In a hand-cranked lift, this part holds the only bearing of a 16 mm lifting screw on a level 40 × 40 × 2.5 mm aluminium tube, which has a 22 mm hole through its upper and lower walls; 60 are needed a year. The bearing is 12 × 32 × 10 mm and sits above the tube, and a hand wheel's hub, 30 mm across, begins 2 mm above the bearing. The screw hangs with about 0.8 kN, but cranking down against the lower stop pushes it up with 1.8 kN, and at the top of the travel the lifting nut comes to rest on this part's lower end; it all stands in the rain.

The load comes from both directions, so a press fit alone won't do. I turn the cup from 6061 bar, which puts the bearing's seat and the spigot on one axis.

A flange of 38 mm stands on the tube and takes the hanging load. The 22 mm spigot passes through both walls, so the screw can't tilt the cup, and it ends 3 mm below the tube, where the nut meets it. Its 18 mm bore leaves 1 mm round the screw.

Against the upward push, one circlip holds the bearing down in its seat and another holds the spigot under the tube. The weakest ring is at the lower groove, 21 mm outside and 18 mm inside: 1,800 N on 92 mm² is 20 N/mm².

The rim's 32 mm bore clears the hub by 1 mm. Water that collects there leaves through a 3 mm drain at the upper groove.

The model, in build123d:

```python
"""Bearing cup."""

from math import radians, sin, tan
from build123d import *

FRAME_TUBE = (40, 40, 2.5)
TUBE_EDGE = 2
LEAD_IN = 0.5
PRESS = 0.02
BEARING_FIT = 0.01
TUBE = FRAME_TUBE[0]
CIRCLIP_SLOT = 1.3
BEARINGS = {6001: (12, 28, 8, 17.1), 6004: (20, 42, 12, 27), 6200: (10, 30, 9, 16.4), 6201: (12, 32, 10, 18.4), 6807: (35, 47, 7, 39)}  # bore, outside, width, inner ring
SCREW_D = 16
CUP_D, CUP_HIGH, CUP_SPIGOT = 38, 19, 22
CUP_RIM, CUP_GROOVE, CUP_DRAIN = 4, 33.7, 3  # DIN 472 for a 32 mm bore holds the bearing down, and rain leaves through the circlip's gap
SPIGOT_TAIL, SPIGOT_GROOVE, SPIGOT_PLAY = 3, 21, 0.2  # DIN 471 for a 22 mm shaft holds the cup from under the tube
X = Vector(1, 0, 0)
Z = Vector(0, 0, 1)
BASE = (Align.CENTER, Align.CENTER, Align.MIN)


def sind(a):
    return sin(radians(a))


def tand(a):
    return tan(radians(a))


def at(point, way=Z, across=None):
    """A place whose z points along way."""
    return Location(Plane(origin=point, z_dir=way, x_dir=across))


def outline(*corners):
    """A face through corners (x, y); a third number rounds that corner, or chamfers it if it is negative."""
    ends, edges = [], []
    for before, here, after in zip(corners[-1:] + corners[:-1], corners, corners[1:] + corners[:1]):
        p, r = Vector(*here[:2]), here[2] if len(here) > 2 else 0
        u, v = (Vector(*before[:2]) - p).normalized(), (Vector(*after[:2]) - p).normalized()
        half = u.get_angle(v) / 2
        reach = r / tand(half) if r > 0 else -r
        ends.append((p + u * reach, p + v * reach))
        if r > 0:
            edges.append(Edge.make_three_point_arc(ends[-1][0], p + (u + v).normalized() * (r / sind(half) - r), ends[-1][1]))
        elif r:
            edges.append(Edge.make_line(*ends[-1]))
    edges += [Edge.make_line(a[1], b[0]) for a, b in zip(ends, ends[1:] + ends[:1]) if (a[1] - b[0]).length > 1e-6]
    face = Face(Wire(edges))
    return face if face.normal_at().Z > 0 else -face


def pad(face, low, high, plane=Plane.XY, mode=Mode.ADD):
    """Extrudes a face, drawn on plane, from low to high along the plane's normal."""
    extrude(plane.offset(low) * face, high - low, dir=plane.z_dir, mode=mode)


def spin(*corners, mode=Mode.ADD):
    """Revolves corners (r, z) about z."""
    revolve(Plane.XZ * outline(*corners), Axis.Z, mode=mode)


def rod(d, a, b, mode=Mode.ADD):
    """A cylinder from point a to point b."""
    with Locations(at(a, Vector(b) - Vector(a))):
        Cylinder(d / 2, (Vector(b) - Vector(a)).length, align=BASE, mode=mode)


def slab(w, h, r=0, x=0, y=0):
    return outline((x - w / 2, y - h / 2, r), (x + w / 2, y - h / 2, r), (x + w / 2, y + h / 2, r), (x - w / 2, y + h / 2, r))


def disc(d, x=0, y=0):
    return Face(Wire.make_circle(d / 2, Plane((x, y, 0))))


def holes(d, points, way=Z, depth=None):
    """Holes along way through everything, or to depth on each side of their points."""
    with Locations(*[at(p, way) for p in points]):
        Hole(d / 2, depth)


def tube_face(size):
    """A rectangular tube (width, height, wall), a round one (diameter, wall) or a rod (diameter) in section."""
    if len(size) == 1:
        return disc(*size)
    if len(size) == 2:
        return Face(disc(size[0]).outer_wire(), [disc(size[0] - 2 * size[1]).outer_wire()])
    return Face(slab(*size[:2], TUBE_EDGE).outer_wire(), [slab(size[0] - 2 * size[2], size[1] - 2 * size[2]).outer_wire()])


CUP_CLIP_Z, SPIGOT_CLIP_Z = CUP_HIGH - CUP_RIM, -TUBE - SPIGOT_PLAY - CIRCLIP_SLOT

seat, wide = BEARINGS[6201][1] - BEARING_FIT, BEARINGS[6201][2]
floor, low, r, bore = CUP_CLIP_Z - wide, -TUBE - SPIGOT_TAIL, (CUP_SPIGOT + 2 * PRESS) / 2, SCREW_D / 2 + 1
with BuildPart() as p:
    spin((bore, low), (r, low, -LEAD_IN), (r, 0), (CUP_D / 2, 0), (CUP_D / 2, CUP_HIGH, -LEAD_IN), (seat / 2, CUP_HIGH, -LEAD_IN), (seat / 2, floor), (seat / 2 - 3, floor), (seat / 2 - 3, floor - 1), (bore, floor - 1))
    rod(CUP_GROOVE, (0, 0, CUP_CLIP_Z), (0, 0, CUP_CLIP_Z + CIRCLIP_SLOT), Mode.SUBTRACT)
    pad(tube_face((SPIGOT_GROOVE + 6, 3)), SPIGOT_CLIP_Z, SPIGOT_CLIP_Z + CIRCLIP_SLOT, mode=Mode.SUBTRACT)
    holes(CUP_DRAIN, [(CUP_D / 2, 0, CUP_CLIP_Z + CIRCLIP_SLOT / 2)], X, 4)

result = p.part
```
